Crews change a cargo drone's batteries with gloves on, through a door that drops open. One turning piece keeps it shut.

- Pivot: an M4 screw through a fixed lip, 17.5 mm above the door's top edge. Lip and door have their outer faces in one plane.
- A 9 mm wave washer under the screw's head gives the friction that holds the piece in place.
- Shut, it must overlap the door by at least 10 mm. Turned aside, it must clear the door completely.
- In a hard stop the batteries push the door outward, with 44 N on this piece.
- Vibration, rain, and hands.
- 150 a year, so no tooling.

Because lip and door are level, a flat piece will do. I cut it from 3 mm 5052 and paint it.

It is 37 mm long and tapers from 14 mm at the pivot to 10 mm at the tip. The tip reaches 30 mm below the pivot, so it overlaps the door by 12.5 mm. Turned level, its lowest edge is only 7 mm below the pivot and the door is free.

The weakest place is across the 4.2 mm screw hole, where 9.8 mm of width is left. With the whole 44 N at the very tip, the bending there is 1.3 N·m and the stress 90 MPa, about half the yield. That settles the 3 mm; at 2 mm it would be 200 MPa, and the piece would bend.

The wide end gives the wave washer a full face to rub on. Both ends are round, so gloves and leads do not snag.

The model, in build123d:

```python
"""Turn button."""

import math
from build123d import *

LATCH_REACH = 25
LATCH_T = 3


def polar(r, degrees, across=0):
    c, s = math.cos(math.radians(degrees)), math.sin(math.radians(degrees))
    return (r * c - across * s, r * s + across * c)


def flat(edges):
    face = Face(Wire(edges))
    return face if face.normal_at().Z > 0 else -face


def belt(*wheels):
    """The outline stretched round circles (x, y, radius), listed anticlockwise."""
    pairs, edges = list(zip(wheels, wheels[1:] + wheels[:1])), []
    out = [math.degrees(math.atan2(b[1] - a[1], b[0] - a[0]) - math.acos((a[2] - b[2]) / math.dist(a[:2], b[:2]))) for a, b in pairs]
    rim = lambda wheel, angle: Vector(wheel[:2]) + Vector(polar(wheel[2], angle))
    for i, (a, b) in enumerate(pairs):
        if a[2]:
            edges.append(Edge.make_three_point_arc(rim(a, out[i - 1]), rim(a, out[i - 1] + (out[i] - out[i - 1]) % 360 / 2), rim(a, out[i])))
        edges.append(Edge.make_line(rim(a, out[i]), rim(b, out[i])))
    return flat(edges)


def circles(points, d):
    with Locations(*points):
        Circle(d / 2, mode=Mode.SUBTRACT)


with BuildPart() as part:
    with BuildSketch():
        add(belt((0, 0, 7), (0, -LATCH_REACH, 5)))
        circles([(0, 0)], 4.2)
    extrude(amount=LATCH_T)

result = part.part
```
